The belts on a mower's engine need an outer cover that keeps hands out. A rim wall behind it follows its edge.

Datum: the crankshaft's axis, x forward, z up; depths inward from the cover's inner face.
- To be covered: a clutch 120 mm across at the datum, and a 78 mm alternator pulley at (297, 42) that moves 15 mm fore and aft.
- Fixing: M8 bolts into two posts, at (-52, -53) and (290, -55). The first post and the clutch move with the engine: up to 12 mm back as the belts are tightened, and up to 24 mm forward to change them, with the cover off.
- Below, at z = -68, a belt case begins. Its outer surface is 25 mm deep, and the gap to it must be closed.
- Two belts run down into that case, at 32 mm depth and more.
- The chassis's side plate stands below the cover, 13.5 to 17.5 mm deep. With the mower's deck, which carries engine, cover and case, at its lowest, the plate's top reaches z = -74.
- Rain and vibration; 200 a year.

Nothing loads this cover but hands and vibration, so 1.2 mm DC01 is enough, laser-cut and folded once.

The outline runs from 77 mm behind the crankshaft to 361 mm ahead of it, and its top slopes up from the clutch to the higher alternator pulley. At the front it stays beyond the pulley's furthest place, 297 + 15 + 39 = 351 mm.

The lower edge is folded inward by 28.7 mm, measured from the outer face. That takes it about 2 mm past the case's outer surface and 1 mm above its top, so the gap is shut while the belts still pass behind the fold. The fold also stiffens the longest free edge.

The front post gets a 9 mm hole. The rear one gets a 9 mm slot with 24 mm between its end centres, 12 mm each way from the post's first place, so the cover still fits when the engine has gone its 12 mm back. It is off before the engine goes forward.

The blank is brushed, as it is too thin to tumble, then welded to its rim and powder-coated.

The part in build123d (millimetres):

```python
"""Belt guard face. x runs forward and y up, with the crankshaft's axis at (255, 461); z runs inward from the outer face. Its lower edge is folded in, over the side plate, to the belt case"""

import math
from build123d import *

SHEET = 1.2
EDGE_BREAK = 0.3  # blanks that are too large or too thin to tumble are brushed on both faces, before they are folded and coated
ENGINE_SLIDE = (-12, 24)  # with the tensioner held off the belts: forward to change them, back for 14 mm more of their stretch
BELT_GUARD_Y, BELT_GUARD_LOW = (262, 343.5), 394  # it ends above the side plate at every height of the deck
BELT_GUARD = [(566, BELT_GUARD_LOW), (616, 470), (616, 528), (586, 560), (215, 530), (178, 497), (178, BELT_GUARD_LOW)]
GUARD_POSTS = [(203, 408), (545, 406)]
CASE_Y = 317


def outline(points):
    """A face through points (x, y) or (x, y, corner radius)."""
    corners = []
    for before, point, after in zip([points[-1], *points], points, [*points[1:], points[0]]):
        here = Vector(*point[:2])
        back, on = ((Vector(*p[:2]) - here).normalized() for p in (before, after))
        if len(point) == 2:
            corners.append([here])
            continue
        half = math.radians(back.get_angle(on)) / 2
        reach, rise = point[2] / math.tan(half), point[2] / math.sin(half) - point[2]
        corners.append([here + back * reach, here + (back + on).normalized() * rise, here + on * reach])
    with BuildSketch() as face:
        with BuildLine():
            for corner, following in zip(corners, [*corners[1:], corners[0]]):
                if len(corner) == 3:
                    ThreePointArc(*corner)
                Line(corner[-1], following[0])
        make_face()
    return face.sketch


def folded(points, t):
    """The section of sheet t thick that lies left of the line through points, bent with an inside radius of t."""
    ways = [(Vector(*b) - Vector(*a)).normalized() for a, b in zip(points, points[1:])]
    near, far = [], []
    for point, before, after in zip(points, [ways[0], *ways], [*ways, ways[-1]]):
        mitre = (before + after) * (t / (1 + before.dot(after)))
        turn = before.cross(after).Z
        radii = [(), ()] if abs(turn) < 1e-9 else [(2 * t,), (t,)] if turn > 0 else [(t,), (2 * t,)]
        near.append((*point, *radii[0]))
        far.append((point[0] - mitre.Y, point[1] + mitre.X, *radii[1]))
    return outline(near + far[::-1])


def holes(spots, d):
    """Round holes in the sketch being drawn."""
    with Locations(*spots):
        Circle(d / 2, mode=Mode.SUBTRACT)


def break_edges(piece, t, size):
    """Takes size off the cut edges, on both faces, of the piece being built from sheet t thick. With 0 it stays as the laser leaves it."""
    if size:
        narrow = piece.faces().filter_by(lambda face: 2 * face.area < t * sum(edge.length for edge in face.edges()))
        cuts = narrow.filter_by(lambda face: any(abs(edge.length - t) < 0.001 for edge in face.edges()))
        rims = set(cuts.edges())
        chamfer([edge for edge in (piece.faces() - cuts).edges() if edge in rims], size)


edge = EDGE_BREAK

(front, _), *corners, (rear, _) = BELT_GUARD
bend = BELT_GUARD_LOW + 2 * SHEET
with BuildPart() as face:
    with BuildSketch():
        add(outline([(front + 1.6, bend), *[(x, z, 2 * SHEET) for x, z in corners], (rear, bend)]))
        with Locations(GUARD_POSTS[0]):
            SlotCenterToCenter(-2 * ENGINE_SLIDE[0], 9, mode=Mode.SUBTRACT)  # this post moves with the engine
        holes(GUARD_POSTS[1:], 9)
    extrude(amount=SHEET)
    break_edges(face, SHEET, edge)
    with BuildSketch(Plane.YZ.offset(rear + 2)):
        add(folded([(BELT_GUARD_LOW, BELT_GUARD_Y[1] + SHEET - CASE_Y + 1), (BELT_GUARD_LOW, 0), (bend + 1, 0)], SHEET))
    extrude(amount=front - rear - 4)
    if edge:
        chamfer(face.edges().filter_by(Axis.X).group_by(Axis.Z)[-1], edge)

result = face.part
```
